An electric hand's mechanism runs between a chassis and this removable outer wall, which also stops the fingers. Coordinates are from the finger axle: x to the fingertips, y to the back of the hand.
- Flanged bushes, 8 mm outside and 4 mm long, at (0, 0), (−25.0, −5.3) and (−22, −40). The second carries up to 1.1 kN.
- Chassis threads M2.5 at (−44.5, −4), (−44.5, −10) and, in a post with a 4.6 mm spigot 1.5 mm long, at (−15, −31.5).
- A 16 mm motor passes at (−40.3, −24.5).
- A 5 mm crank pin sweeps through the wall's plane on a 13 mm radius. Stop it at +17 degrees, at every full opening and with up to 1.7 kN, and at −35 degrees.
- A circuit board stands 1.2 mm off the outer face, with M2 screws at (−36.5, −6.5) and (−16.5, −21.5) and support at (−10.5, −1.7).
- 2,000 a year.

The bush length sets the plate at 4 mm. It is milled from 7075-T6, with the bush seats and the post's seat cut from one side in one holding, so the three pivots stay true to the post.

The crank pin already crosses the plate's plane, so the plate's own edge stops it, with two horns at +17 and −35 degrees. The open horn is struck at every opening. The pin lands in a hollow of 4.5 mm radius, which leaves no sharp corner at the horn's root, and an arch of material backs the horn. How far the pin dents the alloy is to be tested.

The edge curves round the motor with 0.3 mm to spare. Three countersunk screws hold the plate, one of them in the post. Two tapped bosses and a plain stud, all 1.2 mm high, carry the board.

CAD program (CadQuery, mm):

```python
"""Side plate. The finger axle stands at (63, 14), with x and y as in the brief; z runs from the inner face, on the chassis, out to the board.
Angles of the grip count from the crank at -25 degrees."""

import math
import cadquery as cq

RUN = 0.03  # hole over shaft in running fits
LEAD_IN = 0.3
SPUR_MODULE = 0.5
MOTOR_AT = (22.7, -10.5)
MOTOR_WAY = 16.6
GRIP_MODULE = 0.8
SECTOR_TEETH = (14, 50)
SECTOR_MESH = 192
FINGER_PIVOT, FINGER_CRANK, FINGER_CRANK_ANGLE = (63, 14), 13, -25
THUMB_PIVOT = (41, -26)
GRIP_RANGE = (-6, 42)  # from touching tips to 100 mm of opening; a full pinch takes 2 degrees more, and squeezes the 7 mm of skin between the pads to 4
SHUT_STOP = -10  # there the bare pads all but meet, so with the skins on it takes nothing from the pinch
STOP_HOLLOW, OPEN_HORN, SHUT_HORN = 4.5, (3.2, 6), (1.2, 8)  # radii and degrees of the side plate's horns, which stop the crank pin both ways
HORN_BACK = (68, 15, 12.5)  # an arch behind the open horn, which stops the running motor at each full opening
PLATE_THICK, PLATE_BOSS, PLATE_BOSS_D, PLATE_SCREWS, PIVOT_BOSS = 4, 1.2, 4.6, [(18.5, 10), (18.5, 4)], 6.5
POST_AT = (48, -17.5)
POST_SPIGOT_D = 4.6
POST_SPIGOT = 1.5
BUSH_D = 8
CRANK_SEAT = 5  # diameter of the crank pin where it passes the horns
HAND_BOARD_AT = (39, 3)
HAND_BOARD_SCREWS = [(-12.5, 4.5), (7.5, -10.5)]
BOARD_POST_AT, BOARD_POST_D = (52.5, 12.3), 3  # props the board behind its switch, which is pushed from outside


def reach(start, length, angle):
    return start[0] + length * math.cos(math.radians(angle)), start[1] + length * math.sin(math.radians(angle))


def heading(start, end):
    return math.degrees(math.atan2(end[1] - start[1], end[0] - start[0]))


def centres(teeth, module=SPUR_MODULE):
    return module * sum(teeth) / 2


def outline(circles):
    """Lines and arcs of a band laid clockwise round circles (x, y, radius); it passes a negative radius on its other side, and a zero one as a corner."""
    runs = []
    for a, b in zip(circles, circles[1:] + circles[:1]):
        side = heading(a, b) + 90 + math.degrees(math.asin((b[2] - a[2]) / math.dist(a[:2], b[:2])))
        runs.append((reach(a, a[2], side), reach(b, b[2], side), side))
    band = cq.Workplane("XY").moveTo(*runs[-1][1])
    for (_, _, before), (leave, end, after), circle in zip(runs[-1:] + runs, runs, circles):
        if circle[2]:
            swing = (before - after) % 360 if circle[2] > 0 else -((after - before) % 360)
            band = band.threePointArc(reach(circle, circle[2], before - swing / 2), leave)
        band = band.lineTo(*end)
    return band.close()


SHAFT_AT = reach(FINGER_PIVOT, centres(SECTOR_TEETH, GRIP_MODULE), SECTOR_MESH)
HAND_BOARD_HOLES = [(HAND_BOARD_AT[0] + x, HAND_BOARD_AT[1] + z) for x, z in HAND_BOARD_SCREWS]


def horn(grip, side, radius, wrap):
    """The circles of a horn and of the hollow behind it, where the crank pin lands at that angle of the grip; side is 1 for opening."""
    way = FINGER_CRANK_ANGLE + grip + 90 * side
    hollow = reach(reach(FINGER_PIVOT, FINGER_CRANK, FINGER_CRANK_ANGLE + grip), (CRANK_SEAT + RUN) / 2 - STOP_HOLLOW, way)
    return [(*reach(hollow, STOP_HOLLOW + radius + 0.1, way - side * wrap), radius), (*hollow, -STOP_HOLLOW)][::side]


PLATE_OUTLINE = [(*PLATE_SCREWS[0], 3.3), HORN_BACK, *horn(GRIP_RANGE[1], 1, *OPEN_HORN), *horn(SHUT_STOP, -1, *SHUT_HORN),
                 (63, -10, -11.5), (*POST_AT, 3.5), (*THUMB_PIVOT, PIVOT_BOSS), (*MOTOR_AT, -MOTOR_WAY / 2), (*PLATE_SCREWS[1], 3.3)]
PIVOTS = [FINGER_PIVOT, SHAFT_AT, THUMB_PIVOT]

inner = cq.Workplane("XY")
inner_up = cq.Workplane("YX")  # looks into the plate from its inner face, with x and y swapped
outer = cq.Workplane("XY", origin=(0, 0, PLATE_THICK))
boss_top = cq.Workplane("XY", origin=(0, 0, PLATE_THICK + PLATE_BOSS))

plate = outline(PLATE_OUTLINE).extrude(PLATE_THICK)
plate = (
    plate.copyWorkplane(outer)
    .pushPoints(HAND_BOARD_HOLES)
    .circle(PLATE_BOSS_D / 2)
    .extrude(PLATE_BOSS)
    .copyWorkplane(boss_top)
    .pushPoints(HAND_BOARD_HOLES)
    .hole(2)  # M2
)
plate = plate.copyWorkplane(outer).pushPoints([BOARD_POST_AT]).circle(BOARD_POST_D / 2).extrude(PLATE_BOSS)
plate = (
    plate.copyWorkplane(inner_up)
    .pushPoints([(y, x) for x, y in PIVOTS])
    .cskHole(BUSH_D, BUSH_D + 2 * LEAD_IN, 90)
)
plate = plate.copyWorkplane(outer).pushPoints(PLATE_SCREWS + [POST_AT]).cskHole(2.7, 5.7, 90)
plate = plate.copyWorkplane(inner).pushPoints([POST_AT]).circle(POST_SPIGOT_D / 2).cutBlind(POST_SPIGOT + 0.1)

result = plate
```
